This clamp takes 630 A from the moving stem of a vacuum interrupter into a flexible copper link, and rides on the stem through 10,000 operations. The stem is 22 mm round with a flat on top, 10 mm from its axis; flush with its end face the clamp offers a seat to the 40 mm wide link, which is held by two M6 screws 24 mm below the axis and 26 mm apart and lies flat down to 31 mm below it. A 38 mm nut is tightened against that same end while the clamp must be held by a spanner, since the bellows on the stem can't bear twisting; behind it a fixed guide stands 28.5 mm from the stem's end, and the stem moves up to 12 mm toward it with worn contacts. Yearly need: 3,000.

A slit block does the three jobs: it grips the stem, seats the link and gives the spanner its flats. It is sawn from drawn copper bar, so the 40 x 60 mm outline comes with the stock; the link's face is milled, the bore reamed, and the piece silver plated.

- Thickness: 16 mm. The guide leaves 28.5 - 12 = 16.5 mm.
- Grip: 22 mm bore. Over 16 mm it offers 1,106 mm², of which the stem's flat takes about 150.
- Slit: 2 mm wide, upward from the bore, where the stem's flat makes no contact anyway.
- Pinch bolt: M8 in a 9 mm hole, 17 mm above the axis. That is as low as it can well go, with 1.5 mm left over the bore.
- Lower end: 31 mm below the axis, as far as the link is flat, with the two M6 threads.
- Sides: parallel, 40 mm apart, for the spanner.

The model, in CadQuery:

```python
"""Stem clamp. Its bolt draws it shut round the stem, on 950 mm2 of silver. A spanner holds it while the stem's nut is tightened, so that the bellows isn't twisted."""

import cadquery as cq

CLEAR = {3: 3.4, 4: 4.5, 5: 5.5, 6: 6.6, 8: 9, 10: 11, 12: 13.5, 16: 18}
STEM_R = 11
LINK_W = 40
LINK_SCREWS = [(s * 13, -24) for s in (1, -1)]
STEM_CLAMP_T, STEM_CLAMP_BELOW, STEM_CLAMP_ABOVE, STEM_CLAMP_R, STEM_CLAMP_SLIT, PINCH_AT = 16, 31, 29, 4, 2, 17

clamp = (
    cq.Workplane("XY")
    .center(0, (STEM_CLAMP_ABOVE - STEM_CLAMP_BELOW) / 2)
    .rect(LINK_W, STEM_CLAMP_BELOW + STEM_CLAMP_ABOVE)
    .extrude(STEM_CLAMP_T)
    .edges("|Z")
    .fillet(STEM_CLAMP_R)
)

bore = cq.Workplane("XY").circle(STEM_R).extrude(STEM_CLAMP_T)
screws = cq.Workplane("XY").pushPoints(LINK_SCREWS).circle(6 / 2).extrude(STEM_CLAMP_T)
pinch = (
    cq.Workplane("YZ")
    .center(PINCH_AT, STEM_CLAMP_T / 2)
    .circle(CLEAR[8] / 2)
    .extrude(LINK_W, both=True)
)
slit = (
    cq.Workplane("XY")
    .center(0, STEM_CLAMP_ABOVE / 2)
    .rect(STEM_CLAMP_SLIT, STEM_CLAMP_ABOVE)
    .extrude(STEM_CLAMP_T)
)

result = clamp.cut(bore).cut(screws).cut(pinch).cut(slit)
```
